The rating of a switchboard transformer must stay readable for its life, and anyone who opens the case must leave a trace. One label does both.
- It goes on the right side wall of a moulded polycarbonate case, 104 mm high and 54 mm deep, centred 54 mm above the base.
- The case's vertical seam runs down the middle of that wall. From the seam the wall falls away by 1° to each side. Inside, the halves overlap by 12 mm, so they can't hinge open and only pull straight apart.
- Flat room on the wall: 94 x 52 mm.
- Printed area: at least 55 x 22 mm, long side upright.
- Ambient -25 to +50 °C, indoors.
- The case must stay within 0.5 mm of its bare width.
- 50,000 a year.

Polyester film keeps its size and print in this temperature range, and its adhesive holds on polycarbonate. At 0.1 mm thick it hardly adds to the width, and it follows the slight ridge at the seam: 13 mm out, the wall has dropped only 0.23 mm.

The label is 61 x 26 mm, which leaves a border of 2 to 3 mm round the print. Centred on the seam, it has 13 mm stuck to each half of the case, so the halves cannot part without tearing or lifting it. But plain polyester film is tough: it peels off whole and can be stuck back, so it need not show that the case was opened. The film is therefore a void grade of polyester, 0.1 mm thick, which leaves a lasting pattern when it is lifted. Whether a careful peel still leaves a trace is to be tested.

A steel-rule die cuts the outline. The corners are rounded to 0.5 mm.

The part in build123d (millimetres):

```python
"""Label of void-grade polyester film, drawn lying flat: adhesive face on Z = 0, centred on the origin, the side that stands upright on the case along X."""

from build123d import *

LABEL_W, LABEL_H, LABEL_T, LABEL_R = 26, 61, 0.1, 0.5

with BuildPart() as label:
    with BuildSketch():
        RectangleRounded(LABEL_H, LABEL_W, LABEL_R)
    extrude(amount=LABEL_T)

result = label.part
```
